- Backs up the copper terminal pad at each end of an outdoor fuse cutout, so that soft copper does not carry the cable alone.
- Datum: centre of the insulator's end face.
- Pad: foot of a copper strap, 25 mm wide and 3 mm thick. Its underside lies 6.5 mm from the axis, on the fuse tube's side, and it runs out to 70 mm. Two M8 studs pass through it at 26 and 56 mm.
- Arm: flat outer face 6 mm from the end face, eye 60 mm across. Four M8 bolts on a 20 mm radius; the one toward the tube clamps the strap, the other three are available. All four are alike and seat 9 mm from the end face.
- Bolt heads: 15 mm across corners, reaching out to 16.3 mm.
- Load: lead pull of 250 N straight outward, 9.5 mm from the axis.
- Rain and frost. 6,000 a year, two per cutout.

An L of 3 mm S355 does this: a round flange on the arm and a shelf under the pad, laser-cut, bent once and galvanised. The 3 mm matches the strap, so all four arm bolts seat at the same height.

The shelf is 25 wide under the pad, like the copper, but its neck at the bend is only 19 mm. There it passes between two bolt heads, and 3 mm stays free on each side. The flange is cut away 26 mm wide around the neck, which also relieves the ends of the bend. The strap, 25 mm wide, bends outward between the flange's two upper corners: a cut of its own width would leave it no play, and the zinc would make it jam. At 26 mm it has 0.5 mm on each side, less the zinc, and 2.5 mm of steel stays beside the bolt holes.

If the support took the whole lead pull alone, the neck's root would see 250 N × 10.5 mm / 28.5 mm³ = 92 MPa, about a quarter of yield. In service the strap shares it.

The flange is 58 mm across and takes the three free bolts. It stops at 9.5 mm on the tube's side, which leaves the fourth bolt to the strap. The shelf ends at 68 mm, just inside the pad's edge. Holes are 9 mm throughout.

CAD program (OpenSCAD, mm):

```openscad
// Terminal support.

$fn = 96;

CLEAR_8 = 9;
BOLT_R = 20;
ARM_T = 6;
STRAP_W = 25;
STRAP_T = 3;
PAD_Z = 9.5;
PAD_HOLES = [26, 56];
SUPPORT_T = 3;
SUPPORT_D = 58;
SUPPORT_END = 68;
STRAP_PLAY = 0.5;  // on each side of the strap, zinc included

x = ARM_T + SUPPORT_T / 2;
z = PAD_Z - STRAP_T - SUPPORT_T / 2;
root = z - 2 * SUPPORT_T;
eps = 0.01;

function arc(centre, r, from, to, steps = 24) =
    [for (i = [0:steps])
        let (a = from + (to - from) * i / steps)
        centre + r * [cos(a), sin(a)]];

// Sheet bent from the root up and out to the end, with that inside radius.
module strip(thickness, radius, width) {
    centre = [x + thickness / 2 + radius, z - thickness / 2 - radius];
    rotate([90, 0, 0])
        linear_extrude(width, center = true)
            polygon(concat(
                [[x - thickness / 2, root - eps]],
                arc(centre, radius + thickness, 180, 90),
                [[SUPPORT_END, z + thickness / 2], [SUPPORT_END, z - thickness / 2]],
                arc(centre, radius, 90, 180),
                [[x + thickness / 2, root - eps]]
            ));
}

module plate() {
    translate([ARM_T, 0, 0])
        rotate([90, 0, 90])
            linear_extrude(SUPPORT_T)
                difference() {
                    circle(d = SUPPORT_D, $fn = 180);
                    translate([-SUPPORT_D / 2 - 1, PAD_Z])
                        square([SUPPORT_D + 2, SUPPORT_D]);
                    // bend relief, through which the strap bends outward
                    translate([-STRAP_W / 2 - STRAP_PLAY, root])
                        square([STRAP_W + 2 * STRAP_PLAY, SUPPORT_D]);
                    for (a = [180, 270, 360])
                        rotate(a)
                            translate([BOLT_R, 0])
                                circle(d = CLEAR_8);
                }
}

module pad(radius = 2) {
    length = SUPPORT_END - PAD_HOLES[0] + 5;
    translate([SUPPORT_END - length / 2, 0, z])
        linear_extrude(SUPPORT_T, center = true)
            offset(r = radius)
                square([length - 2 * radius, STRAP_W - 2 * radius], center = true);
}

difference() {
    union() {
        plate();
        strip(SUPPORT_T, SUPPORT_T, STRAP_W - 2 * SUPPORT_T);
        pad();
    }
    for (hole = PAD_HOLES)
        translate([hole, 0, z])
            cylinder(h = SUPPORT_T + 2, d = CLEAR_8, center = true);
}
```
